Two upright side walls of a lifting vehicle's frame need a cross wall near the stern. Heights are from the ground, y from the centreline.

1. It stands on a base plate at height 33 and fills the 420 mm between the walls, which are 248 high. All are welded together. Two slots in the base, 30.2 by 10.2 mm at y ±120, take locating tabs.
2. Suspension pivots push up with as much as 6.6 kN, 105 mm outside each wall, and so tip the walls' tops inward.
3. After welding, two rods 362 mm long, 15 thick and 42 high are passed through it lengthwise, centred at y ±156.5 and height 66.
4. A 4 mm plate, 140 mm wide, is fixed on its top edge by screws at y -50, 0 and 50 and holds down a 22 kg battery. Plate and screw heads must stay under a cover at 248.
5. Dry indoor use, 300 a year.

This is a brace with two large holes in it. I cut it from 10 mm S235 plate by laser; the stress is low, so a higher grade gains nothing.

Two windows of 156 by 156 mm let the rods in. Their lower edge is at 44, just under the rods' 45, and their 12 mm corners start where the rods end. A 40 mm post remains between them.

The band above the windows is 32 mm high. The pivots' moment is 6.6 kN × 105 mm = 0.69 kN·m; over 187 mm of height that presses the band with 3.7 kN, or 12 MPa.

The top edge stops at 232, which leaves 16 mm for the battery's plate and its screws. Three blind M5 threads, 12 deep, are cut into that edge. Two 30 mm tabs locate the wall in the base for welding.

CAD program (OpenSCAD, mm):

```openscad
/*
Rear bulkhead, drawn lying flat: x is the brief's y, y is the height from the ground, z the thickness.
*/

$fn = 96;

SKIRT_Z = 25;
SCREW = 5;  // M5
PITCH = 0.8;
TAP_DRILL = 4.2;
EDGE_THREAD = 12;
SIDES = [-1, 1];
BASE_T = 8;
WALL_T = 10;
WALL_Y = 210;
BASE_TOP = SKIRT_Z + BASE_T;
TAB = [30, 6];
BULKHEAD_TABS = [-120, 120];
REAR_BULKHEAD_TOP = 232;
REAR_WINDOWS = [for (s = SIDES) [[s * 98, 122], [156, 156]]];  // the tie rods go in through them
WINDOW_R = 12;
RETAINER_SCREW_Y = [-50, 0, 50];
eps = 0.01;

// A blind tapped hole down from z = 0: the thread, three pitches of core hole, and the drill's point.
module blind_thread(size, pitch, tap_drill, depth) {
    core = tap_drill / 2;
    floor_z = -depth - 3 * pitch;
    rotate_extrude()
        polygon([
            [0, eps],
            [0, floor_z - core * tan(31)],
            [core, floor_z],
            [core, -depth],
            [size / 2, -depth],
            [size / 2, eps]
        ]);
}

module windows(table) {
    for (w = table)
        translate(w[0])
            offset(r = WINDOW_R)
                square(w[1] - 2 * [WINDOW_R, WINDOW_R], center = true);
}

// They stand a frame plate in its slots in the base.
module tabs(places) {
    for (along = places)
        translate([along - TAB[0] / 2, BASE_TOP - TAB[1]])
            square([TAB[0], TAB[1] + eps]);
}

difference() {
    linear_extrude(height = WALL_T)
        difference() {
            union() {
                translate([-WALL_Y, BASE_TOP])
                    square([2 * WALL_Y, REAR_BULKHEAD_TOP - BASE_TOP]);
                tabs(BULKHEAD_TABS);
            }
            windows(REAR_WINDOWS);
        }
    for (y = RETAINER_SCREW_Y)
        translate([y, REAR_BULKHEAD_TOP, WALL_T / 2])
            rotate([-90, 0, 0])
                blind_thread(SCREW, PITCH, TAP_DRILL, EDGE_THREAD);
}
```
